- Job: press two opposite detent pins into a tube that slides in a round guide cap.
- Cap: 24 mm outside, 38 mm long. The pins stand 13 mm below its top face, at 180° to each other.
- Another part lands on the cap's top face, so nothing may stand above it.
- Pins: body 5 mm, with a shoulder 12.35 mm from the cap's axis and a tail beyond it, 3 mm across and 1 long.
- Force: about 60 N on each pin at rest. Each pin then lifts 0.5 mm, where up to 90 N is allowed.
- The spring must go on and come off from outside with the shaft assembled, and must not wander along the cap or round it.
- The whole shaft swings and turns, so keep the spring light and close to the cap.
- Quantity: 200 a year.

One open band can serve both pins, and it can be spread over the cap from the side. It sits at an inner radius of 12.6 mm, 0.6 clear of the cap, and wraps 230°. Two holes of 3.3 mm over the pins' tails keep it from wandering.

The spring steel strip is 24 x 0.6 mm. Centred on the pins, it ends 1 mm below the cap's top face. The band is stressed most at its back, half-way between the pins. With both pins lifted, 88 N x 12.9 mm / 1.44 mm³ gives 790 MPa. Fitting asks more: the ends of the free band stand 19 mm apart and must open to 26.7 mm to pass the pins' tails, which puts about 1050 MPa on the back. Strip hardened to a tensile strength of at least 1500 MPa bears both.

The preload comes from rolling the band 20° further than it sits. I estimate 59 N per pin from that, still to be tested, since it depends on roll and thickness.

Outline and holes are laser-cut, so no press tool is needed. The corners are rounded to 2 mm, and tumbling takes off the burrs.

The part in FreeCAD (millimetres):

```python
"""Detent spring. As it sits, spread over the shoulders of the two pins and clear of the cap; its back points to X. z = 0 is the pins' height, 13 mm below the cap's top face."""

import FreeCAD as App
import Part
from FreeCAD import Vector

BAND_R, BAND_THICK, BAND_WIDE, BAND_WRAP, BAND_CORNER, BAND_HOLE = 12.6, 0.6, 24, 230, 2, 3.3  # the C spring round the cap that presses them in


def radial(angle, radius, z):
    """A place on a round face, with its z pointing outward."""
    turn = App.Placement(Vector(0, 0, 0), App.Rotation(Vector(0, 0, 1), angle))
    return turn * App.Placement(Vector(radius, 0, z), App.Rotation(Vector(0, 1, 0), 90))


DETENT_ANGLES = (90, 270)

profile = Part.Face(Part.makePolygon([
    Vector(BAND_R, 0, -BAND_WIDE / 2),
    Vector(BAND_R, 0, BAND_WIDE / 2),
    Vector(BAND_R + BAND_THICK, 0, BAND_WIDE / 2),
    Vector(BAND_R + BAND_THICK, 0, -BAND_WIDE / 2),
    Vector(BAND_R, 0, -BAND_WIDE / 2),
]))
profile.rotate(Vector(0, 0, 0), Vector(0, 0, 1), -BAND_WRAP / 2)
band = profile.revolve(Vector(0, 0, 0), Vector(0, 0, 1), BAND_WRAP)

corners = [e for e in band.Edges if abs(e.Length - BAND_THICK) < 1e-6]
band = band.makeFillet(BAND_CORNER, corners)

for angle in DETENT_ANGLES:
    hole = Part.makeCylinder(BAND_HOLE / 2, 4 * BAND_THICK, Vector(0, 0, -2 * BAND_THICK))
    band = band.cut(hole.transformed(radial(angle, BAND_R, 0).toMatrix()))

result = band
Part.show(result)
```
